Design the plate under a patient's foot on an ankle trainer. Datum: x towards the toes from below the ankle joint, y from the middle, z up from the steel back that carries the plate.

The foot's pad is glued on at z 17. Feet reach 205 mm ahead of the ankle. The steel back ends at x 84 and has 4.5 mm holes at x 33 and 68, y ±31. It is flat out to y ±49; there its sides bend up, and stand beside the plate with their inner faces at y ±53, as far as x 84. A heel fork's flange, 3 mm thick, lies on it from x -22 to 20, out to y ±35. It runs on rearwards past x -35, out to y ±22. From x 20 rearwards it bends up into two cheeks, 3 mm thick, at y ±10.5 to ±13.5, which reach z 13.5 under the plate and leave it at the rear. Its nuts and screw ends stand 12 mm up at x -13 and 11, y ±27.

Two 30 mm straps, 1.2 mm thick, cross underneath at x 100 and 146 and come up at y ±44. A spasm puts 231 N at x 130. 1,500 a year.

Past the steel's edge at x 84 the plate is a cantilever. It is weakest at x 84.5, where the relief for the first strap begins: 231 N × 45.5 mm = 10,500 N mm. Ribbed ABS carries this with little weight, and one moulding also gives bosses and slots.

A 3 mm skin and rim, 270 mm long, stand on nine lengthwise ribs. Where the straps cross, the ribs lose 1.5 mm so that the fabric is not pinched. The remaining 15.5 mm, over some 16 mm of total rib thickness, gives about 16 MPa even without the skin's extra width.

Only three of those ribs run back to the heel, at y 0 and ±21, which leaves the fork's cheeks and nuts free. The ribs there are cut 3.5 mm short over its flange, and a notch 48 mm wide in the rear rim lets it out.

The strap slots are 32 × 4 mm. On each side both straps turn round a thicker 2.5 mm rib, braced across the plate. Four bosses take thread-forming screws.

Walls, ribs and slots all draw one way, so the mould needs no slides.

The model, in build123d:

```python
"""Footplate. Here z is 0 on the top face, under the pad; the steel back, the brief's z 0, lies at z -17."""

from math import asin, atan2, cos, degrees, hypot, radians, sin
from build123d import *

FORK_FLANGE = 35
STRAP_W = 30
ARM_TOP = 84
PLATE_DEPTH = 17
SOLE_T, RIB_T, STRAP_RIB_T, STRAP_RELIEF, CLEVIS_RELIEF = 3, 1.8, 2.5, 1.5, 3.5
HEEL, TOE, HEEL_W, BALL_W = -35, 235, 98, 116
SOLE_SCREWS = [(x, y) for x in (33, 68) for y in (-31, 31)]
LONG_RIBS, SHORT_RIBS, CROSS_RIBS, STRAP_BRACE = (-21, 0, 21), (-31, -10.5, 10.5, 31), (33, 68, 123, 181, 207), 8
HEEL_SCREWS = (-13, 11)
LIP_Y = 22
FOOT_STRAP_X = (100, 146)  # the two slots of each strap stand in line, for straight webbing
SLOT_Y, SLOT_W = 44, 4


def polar(r, angle, centre=(0, 0)):
    return centre[0] + r * cos(radians(angle)), centre[1] + r * sin(radians(angle))


def runs(turns):
    """The straights of a line that is led round circles (x, y, r; r > 0 turns left, 0 is a corner): the heading of each."""
    return [degrees(atan2(b[1] - a[1], b[0] - a[0]) - asin((b[2] - a[2]) / hypot(b[0] - a[0], b[1] - a[1]))) for a, b in zip(turns, turns[1:])]


def swept(r, before, after):
    return (after - before) % 360 if r > 0 else -((before - after) % 360)


def led(turns, aside=0.0, closed=False):
    """The edges of that line, or of one that runs beside it."""
    headings = runs(turns + turns[:1] if closed else turns)
    touch = lambda turn, heading: Vector(*polar(turn[2] - aside, heading - 90, turn))
    edges = []
    for k, heading in enumerate(headings):
        turn = turns[k]
        if turn[2] and (k or closed):
            middle = headings[k - 1] + swept(turn[2], headings[k - 1], heading) / 2
            edges.append(Edge.make_three_point_arc(touch(turn, headings[k - 1]), touch(turn, middle), touch(turn, heading)))
        edges.append(Edge.make_line(touch(turn, heading), touch(turns[(k + 1) % len(turns)], heading)))
    return edges


def outline(turns):
    """A face inside straights and arcs."""
    return Face(Wire(led(turns, closed=True)))


UP = (Align.CENTER, Align.CENTER, Align.MIN)
DOWN = (Align.CENTER, Align.CENTER, Align.MAX)


def notch(x, y, z, size, height):
    """An opening that runs out at the rim of a moulding."""
    with BuildPart(mode=Mode.PRIVATE) as opening:
        extrude(Pos(x, y, z) * Face.make_rect(*size), height, taper=3)
    return opening.part


def sole_plan(inset=0.0):
    heel, ball = HEEL_W / 2, BALL_W / 2
    half = [(HEEL + 30, 30 - heel, 30), (ARM_TOP + 1, -heel - 12, -12), (ARM_TOP + 29, 25 - ball, 25), (TOE - 45, 45 - ball, 45)]
    return outline([(x, y, r - inset) for x, y, r in half + [(x, -y, r) for x, y, r in half[::-1]]])


STRAP_SLOTS = [(x, y) for x in FOOT_STRAP_X for y in (-SLOT_Y, SLOT_Y)]
SOLE_PILOT = 3.3  # for thread-forming screws of 4.2


def heel_notch():
    """The heel fork passes here."""
    return notch(HEEL, 0, -PLATE_DEPTH, (12, 2 * LIP_Y + 4), PLATE_DEPTH - SOLE_T)


rim, rib_h, strap_y = Plane.XY.offset(-PLATE_DEPTH), PLATE_DEPTH - SOLE_T, SLOT_Y - (SLOT_W + STRAP_RIB_T) / 2
whole, short = ((HEEL + TOE) / 2, TOE - HEEL), ((CROSS_RIBS[0] + CROSS_RIBS[-2]) / 2, CROSS_RIBS[-2] - CROSS_RIBS[0])
grid = [*((x, y, length, RIB_T) for (x, length), ys in ((whole, LONG_RIBS), (short, SHORT_RIBS)) for y in ys), *((x, 0, RIB_T, BALL_W) for x in CROSS_RIBS),
        # The straps turn round two thick ribs, which are braced against each other
        *((short[0], side * strap_y, short[1], STRAP_RIB_T) for side in (-1, 1)), *((x + side * STRAP_BRACE, 0, RIB_T, 2 * strap_y) for x in FOOT_STRAP_X for side in (-1, 1))]
with BuildPart() as ribs:  # they stand on the steel back
    extrude([Pos(x, y, -SOLE_T) * Face.make_rect(*size) for x, y, *size in grid], -rib_h, taper=0.6)
    extrude(rim * sole_plan(SOLE_T / 2), PLATE_DEPTH, dir=(0, 0, 1), mode=Mode.INTERSECT)
    with Locations((HEEL, 0, -PLATE_DEPTH)):
        Box(2 * (HEEL_SCREWS[1] + 11 - HEEL), 2 * FORK_FLANGE, CLEVIS_RELIEF, align=UP, mode=Mode.SUBTRACT)
    with Locations(*((x, 0, -PLATE_DEPTH) for x in FOOT_STRAP_X)):
        Box(STRAP_W + 1, BALL_W, STRAP_RELIEF, align=UP, mode=Mode.SUBTRACT)
with BuildPart() as plate:
    extrude(rim * sole_plan(), PLATE_DEPTH, taper=1)
    fillet(plate.edges().group_by(Axis.Z)[-1], 1)
    extrude(rim * sole_plan(SOLE_T), rib_h, taper=1, mode=Mode.SUBTRACT)
    fillet(plate.faces().filter_by(Axis.Z).sort_by(Axis.Z)[1].edges(), 1)
    add(ribs.part)
    with Locations(*((x, y, -SOLE_T) for x, y in SOLE_SCREWS)):
        Cone(4.6, 4.9, rib_h, align=DOWN)
    with Locations(*((x, y, -PLATE_DEPTH) for x, y in SOLE_SCREWS)):
        Cone(SOLE_PILOT / 2 + 0.05, SOLE_PILOT / 2 - 0.08, rib_h, align=UP, mode=Mode.SUBTRACT)
    add(heel_notch(), mode=Mode.SUBTRACT)
    with BuildSketch():
        with Locations(*STRAP_SLOTS):
            RectangleRounded(STRAP_W + 2, SLOT_W, 1)
    extrude(amount=-SOLE_T - 1, mode=Mode.SUBTRACT)

result = plate.part
```
